- What it does: carries a moulded commutator on the steel shaft of a DC motor.
- Shaft seat: 12.03 mm across. It ends at a shoulder 13.95 mm across, the datum, against which the commutator is pressed from the rear.
- The commutator reaches from the datum to 18.5 mm behind it.
- Phenolic resin fills the space between this part and 21 copper bars. The bars' inner ends stand 10.6 mm from the shaft's line and are live at about 51 V.
- It turns at 3,000 rpm and gets hot beside a 130 °C winding.
- The resin is brittle and must not take the fitting force.
- Quantity: 1,200 a year.

Brittle resin would crack under a press fit, so a metal ring has to take it. I turn it from free-cutting steel, which grows with the steel shaft when hot and keeps its grip.

The bore is 12 mm, which gives 0.03 mm of interference. A 0.3 mm chamfer at the front end leads it onto the seat.

The ring runs the full 18.5 mm of the commutator. Both the pressing force and the shoulder's reaction therefore land on steel: the shoulder is 13.95 mm across and the ring 15 mm. The 1.5 mm wall leaves 3.1 mm of resin between it and the live copper.

The part in build123d (millimetres):

```python
"""Commutator bush."""

from build123d import *

EDGE = 0.3
COMMUTATOR_SEAT = 12
COMMUTATOR_L = 18.5
COMMUTATOR_BUSH_D = 15


def broken(corners):
    """Corners (diameter, z) or (diameter, z, chamfer) of a turned piece as points (radius, z)."""
    plain = [Vector(c[0] / 2, c[1]) for c in corners]
    points = []
    for k, (corner, here) in enumerate(zip(corners, plain)):
        neighbours = (plain[k - 1], plain[(k + 1) % len(plain)])
        points += [here + (n - here).normalized() * corner[2] for n in neighbours] if len(corner) > 2 else [here]
    return [(p.X, p.Y) for p in points]


def section(corners):
    with BuildSketch(Plane.XZ) as sketch:
        Polygon(*broken(corners), align=None)
    return sketch.sketch


COMMUTATOR_BUSH = [(COMMUTATOR_SEAT, 0, EDGE), (COMMUTATOR_BUSH_D, 0), (COMMUTATOR_BUSH_D, COMMUTATOR_L), (COMMUTATOR_SEAT, COMMUTATOR_L)]
corners = COMMUTATOR_BUSH

with BuildPart() as part:
    revolve(section(corners), Axis.Z)

result = part.part
```
